We need a support for the equipment tray in a robot's watertight hull. Two are used side by side, so 60 a year.

It stands on the flat belly, which is 3 mm 5052 sheet and 222 mm long between its curved ends. Measure from the rear end of that flat. The tray is 3 mm thick and its underside lies 6 mm above the belly. M4 × 8 screws hold it down at 30 and 197 mm. At 181 mm an M5 screw comes up from outside, through belly, support and tray, into the deck's pillar above. Apart from that hole, the belly may not be pierced.

Tray, battery and boards weigh about 3 kg for the pair, and the robot jolts over sills. The hull is painted inside and stays dry.

The belly can't be drilled for fixings, so the rail is welded to it, and 6061 welds well to the 5052 sheet. The section is constant: a 15 × 6 mm flat bar, sawn to 196 mm and drilled. Its 6 mm height is the tray's level.

An M4 × 8 screw passes 3 mm of tray and leaves 5 mm of thread in the rail, so its tip stops 1 mm short of the belly. The two M4 holes can therefore be tapped right through before welding. The M5 hole is a plain 5.5 mm, because that screw finds its thread higher up and only clamps the rail. The bar starts at 16 mm and ends at 212 mm, which keeps both ends on flat sheet. The load of less than 2 kg a rail is small for this section.

The model, in CadQuery:

```python
"""Floor rail."""

import cadquery as cq

RAIL, RAIL_S = (15, 6), (16, 212)
PILLAR_S = 181
TRAY_SCREW_S = (30, 197)
CLEAR = {2: 2.4, 2.5: 2.9, 3: 3.4, 4: 4.5, 5: 5.5, 6: 6.6, 8: 9}

rail = (
    cq.Workplane("XY")
    .center(0, sum(RAIL_S) / 2)
    .rect(RAIL[0], RAIL_S[1] - RAIL_S[0])
    .extrude(RAIL[1])
)
rail = rail.cut(
    cq.Workplane("XY").center(0, PILLAR_S).circle(CLEAR[5] / 2).extrude(RAIL[1])
)
rail = rail.cut(
    cq.Workplane("XY")
    .pushPoints([(0, s) for s in TRAY_SCREW_S])
    .circle(4 / 2)
    .extrude(RAIL[1])
)

result = rail
```
